- Purpose: tie the inner ends of a bumper's two rods together, and open a safety switch when the bumper is pushed.
- Datum: midway between the rods on their end faces; x outward, y sideways, z up. All in mm.
- Rods: 10 in diameter, tapped M6, at y = ±62.
- At rest, guide bushes round the rods stop this part at x = 0, against 25 N of spring force.
- Motion: 50 toward -x.
- Switch roller: 12 in diameter, upright axis at x = 16, y = -14, z = 28. It is pressed toward +y. Contacts open at 1.5, are forced open at 3, and the travel ends at 6.
- The switch must open within the first 4 of stroke and stay open to the end.
- A wall at x = 24 to 28 has an opening from y = -42.5 to -13 and z = 23.5 to 32.5.
- Needed: 600 a year.

The switch has to be forced, not released, so the part carries a cam. A plate 144 x 20 mm ties the rods, and a finger bent from it runs outward past the roller, through the wall's opening.

The cam is simply the finger's edge, cut by the laser. A 30° ramp begins 2 mm beyond the roller's axis. The roller meets it after 0.4 mm of stroke. It has risen 1.5 mm after 3 mm, and 3 mm after 5.6 mm. The ramp ends at 4.5 mm, safely inside the switch's 6 mm.

From there the edge runs straight to x = 72 mm. After 50 mm of stroke it still reaches 6 mm past the roller's axis, so the contacts stay open.

S235 sheet 4 mm thick matches the narrow roller and passes the opening with 2.5 mm to spare. One bend makes the part. It is tumbled to take off sharp edges and powder coated.

The model, in FreeCAD:

```python
"""Striker. It ties the rods' inner ends. The ramp on its finger forces the switch open as the bumper goes in, and keeps it so through the whole stroke. The brief's datum lies at (453, 0, 78) here, and the axes point the same way."""

import math
import FreeCAD as App
import Part
from FreeCAD import Vector

BEAM_T = 2
THICK = 4
WALL_X = 481
WALL_BACK = WALL_X - THICK
BUMPER_X = 615
BUMPER_TRAVEL = 50
ROD_Y = 62
ROD_Z = 78
ROD_X = (453, BUMPER_X - BEAM_T)
STRIKER = (144, 20)
SWITCH_SIZE = (50, 30, 16)
SWITCH_ROLLER = 12
SWITCH_Z = 106
FINGER_Y, FINGER_W, RAMP, RAMP_RISE = -20, 20, 30, 4.5  # the striker's cam: the contacts open at a rise of 1.5, and are forced open at 3
SIDES = (-1, 1)


def outline(*corners):
    """A face through corners (x, y) or (x, y, radius)."""
    points = [Vector(c[0], c[1], 0) for c in corners]
    arcs, ends = [], []
    for i, c in enumerate(corners):
        p = points[i]
        if len(c) > 2 and c[2]:
            a = (points[i - 1] - p).normalize()
            b = (points[(i + 1) % len(points)] - p).normalize()
            half = a.getAngle(b) / 2
            inward = (a + b).normalize()
            start = p + a * (c[2] / math.tan(half))
            end = p + b * (c[2] / math.tan(half))
            middle = p + inward * (c[2] / math.sin(half) - c[2])
            arcs.append(Part.Arc(start, middle, end).toShape())
            ends.append((start, end))
        else:
            arcs.append(None)
            ends.append((p, p))
    edges = []
    for i, arc in enumerate(arcs):
        if arc:
            edges.append(arc)
        edges.append(Part.LineSegment(ends[i][1], ends[(i + 1) % len(ends)][0]).toShape())
    return Part.Face(Part.Wire(edges))


def drilled(diameter, depth, points, way=Vector(0, 0, -1)):
    """Plain holes that start at the points and run that way."""
    return [Part.makeCylinder(diameter / 2, depth, p, way) for p in points]


SWITCH_X = WALL_BACK - SWITCH_SIZE[2] / 2

face, under, foot, tip = ROD_X[0], SWITCH_Z - THICK / 2, SWITCH_X + 2, SWITCH_X + BUMPER_TRAVEL + SWITCH_ROLLER / 2
crest = foot + RAMP_RISE / math.tan(math.radians(RAMP))
back, top = face - THICK, under + THICK
bend = 1.25 * THICK  # inside radius

plate = Part.makeBox(THICK, *STRIKER, Vector(back, -STRIKER[0] / 2, ROD_Z - STRIKER[1] / 2))
plate = plate.makeFillet(8, [e for e in plate.Edges if e.BoundBox.XLength > THICK / 2])

section = outline((face, ROD_Z), (face, under, bend), (tip, under), (tip, top), (back, top, bend + THICK), (back, ROD_Z))
section.rotate(Vector(0, 0, 0), Vector(1, 0, 0), 90)
section.translate(Vector(0, FINGER_Y, 0))
finger = section.extrude(Vector(0, -FINGER_W, 0))

cam = outline((foot, FINGER_Y), (tip, FINGER_Y), (tip, FINGER_Y + RAMP_RISE, 2), (crest, FINGER_Y + RAMP_RISE, 4))
cam.translate(Vector(0, 0, under))
ramp = cam.extrude(Vector(0, 0, THICK))

striker = plate.multiFuse([finger, ramp]).removeSplitter()
striker = striker.cut(drilled(6.6, THICK, [Vector(face, s * ROD_Y, ROD_Z) for s in SIDES], Vector(-1, 0, 0)))

result = striker
Part.show(result)
```
